Bare feet slide into two wells in the foot rest of a massage chair. Each well is an opening in a hard plastic tub, and its edge and walls need a soft lining. 4,000 a year.

Taking the tub's top face as zero, and the heel end as x = 0:
- The opening is 262 long and 140 wide with rounded corners. Its walls lean in by 2.1° and go down 106 mm.
- A steel floor lies 123 mm down and stays uncovered by this part.
- From x = 226 forward the well is open below −46, for the toes.
- Two screw wells, 10 mm wide, lie 11 mm outside one long edge, at x = 49 and 164, and should disappear.
- At the toe corner on that same side, the tub's flat top ends about 10 mm outside the opening and slopes down from there.
- Air cells are stuck to the long walls and push with about 230 N each.

Keep at least 115 mm of width for foot and cells. Sweat and cleaning sprays are normal.

A soft edge with a closed, wipeable surface points to self-skinning foam, poured into a closed mould. A sewn cover would put seams where feet rub and sprays soak in.

One piece makes both rim and walls, 5 mm thick throughout. The rim runs 21 mm out over the tub's top, which hides the screw wells: they end 16 mm out. It is about 30 mm wide across the heel corners, and both long sides are alike, so one liner fits either foot.

A rim of 21 mm all round is too wide for the tub at the outer toe corner: it runs up to about 18 mm past the edge of the flat top and hangs free there, where a foot can catch and peel it. So the rim narrows from x = 194 forward to about 8 mm at both toe corners, which ends it about 2 mm inside that edge, and is 20 mm wide again at the front. The screw wells end at x = 169, so they stay hidden.

The walls follow the tub's lean, so the liner drops in and lies flat against hard plastic, which takes the cells' push. About 121 mm stays clear at the bottom.

The walls end 113 mm down, 10 mm above the steel floor. At the front they are cut away below −46 to match the toe opening. The bottom is open.

Adhesive tape under the rim and walls holds it to the tub.

CAD program (CadQuery, mm):

```python
"""Foot liner. The padded rim and walls of a well.

The tub's top is at z = 224, and the heel end of the opening at x = 1326.
"""

import math
import cadquery as cq

TAPE = 0.1
TUB_TOP = 224
FOOT_WELL = (1326, 1588, 140)
FOOT_FLOOR = 111
FOOT_RIM = 21
LINER_WALL = 5
TOE_POCKET = (1552, 1640, 178)
RIM_HALF = [(1200, 102, 0), (1400, 102, 0), (1517, 99.5, 0), (1613, 55, 0)]
RIM_LIMIT = [*((x, -y, r) for x, y, r in RIM_HALF), (1605, 0, 0), *RIM_HALF[::-1]]  # round the toe corners it runs about 2 inside the edge of the tub's flat top


def mix(a, b, t):
    return tuple(p + (q - p) * t for p, q in zip(a, b))


def around(items):
    return zip([items[-1], *items[:-1]], items, [*items[1:], items[0]])


def inset(corners, by):
    """The outline moved inward by a size."""
    turn = math.copysign(1, sum(b[0] * c[1] - c[0] * b[1] for _, b, c in around(corners)))
    out = []
    for a, b, c in around(corners):
        m, n = (cq.Vector(p[1] - q[1], q[0] - p[0], 0).normalized() * turn for p, q in ((a, b), (b, c)))
        step = (m + n) * (by / (1 + m.dot(n)))
        out.append((b[0] + step.x, b[1] + step.y, *b[2:]))
    return out


def flowing(corners, steps):
    """Points along the smooth closed curve that the corners guide."""
    guide = []
    for a, b, c in around(corners):
        before, after = (mix(b, p, min(b[2] / math.dist(b[:2], p[:2]), 0.46)) for p in (a, c))
        guide += [before, b, after] if b[2] else [b]
    points = []
    for k in range(len(guide) * steps):
        t, four = k % steps / steps, [guide[(k // steps + i) % len(guide)] for i in (-1, 0, 1, 2)]
        weights = ((1 - t) ** 3, 3 * t ** 3 - 6 * t * t + 4, -3 * t ** 3 + 3 * t * t + 3 * t + 1, t ** 3)
        points.append(tuple(sum(w * v for w, v in zip(weights, column)) / 6 for column in zip(*four)))
    return points


def ring(corners, level, by=0, steps=2):
    """The outline, moved in and lifted to a level."""
    return [cq.Vector(p[0], p[1], level) for p in flowing(inset(corners, by), steps)]


def heading(points, k):
    p = lambda i: points[(k + i) % len(points)]
    return (p(1) - p(-1)) * 0.6 - (p(2) - p(-2)) * 0.05


def closed_curve(points):
    """Three splines that meet smoothly; each runs at its own pace."""
    cuts = [len(points) * k // 3 for k in range(4)]
    ways = [heading(points, k) for k in cuts]
    return cq.Wire.assembleEdges([
        cq.Edge.makeSpline(
            [points[k % len(points)] for k in range(cuts[n], cuts[n + 1] + 1)],
            tangents=[way * (1 / (n + 1)) for way in ways[n:n + 2]],
            parameters=[(n + 1) * k for k in range(cuts[n + 1] - cuts[n] + 1)],
            scale=False,
        )
        for n in range(3)
    ])


def block(low, high):
    """The solid between two rings."""
    return cq.Workplane(obj=cq.Solid.makeLoft([closed_curve(low), closed_curve(high)], True))


def behind(top, bottom, wall):
    """The two rings of the inner face, one wall inside the outer face and above its flats."""
    down = cq.Vector(0, 0, -1)
    moved = []
    for here in (top, bottom):
        normals = [heading(here, i).cross(q - p).normalized() for i, (p, q) in enumerate(zip(top, bottom))]
        moved.append([p - (n + down) * (wall / (1 + n.dot(down))) for p, n in zip(here, normals)])
    return moved


def foot_well(y):
    start, end, wide = FOOT_WELL
    return [(start, y + wide / 2, 30), (end, y + wide / 2, 70), (end, y - wide / 2, 70), (start, y - wide / 2, 30)]


def toe_opening():
    """The front of a well is open below, so that a foot of 300 slides in under the tub."""
    start, _, high = TOE_POCKET
    return (
        cq.Workplane("XZ")
        .polyline([(start - 4, FOOT_FLOOR - 12), (1596, FOOT_FLOOR - 12), (1596, high), (start, high)])
        .close()
        .extrude(76, both=True)
    )


rim = ring(foot_well(0), TUB_TOP + TAPE, -FOOT_RIM)
mouth = ring(foot_well(0), TUB_TOP + TAPE, 0.5)
floor = ring(foot_well(0), FOOT_FLOOR - 8, 4.9)
inner_mouth, inner_floor = behind(mouth, floor, LINER_WALL)

low, high = (ring(RIM_LIMIT, z) for z in (FOOT_FLOOR, TUB_TOP + 9))

result = (
    block(rim, [p + cq.Vector(0, 0, LINER_WALL) for p in rim])
    .union(block(mouth, floor))
    .cut(block(inner_mouth, inner_floor))
    .intersect(block(low, high))  # narrows the rim at the toe and opens the bottom
    .cut(toe_opening())
)
```
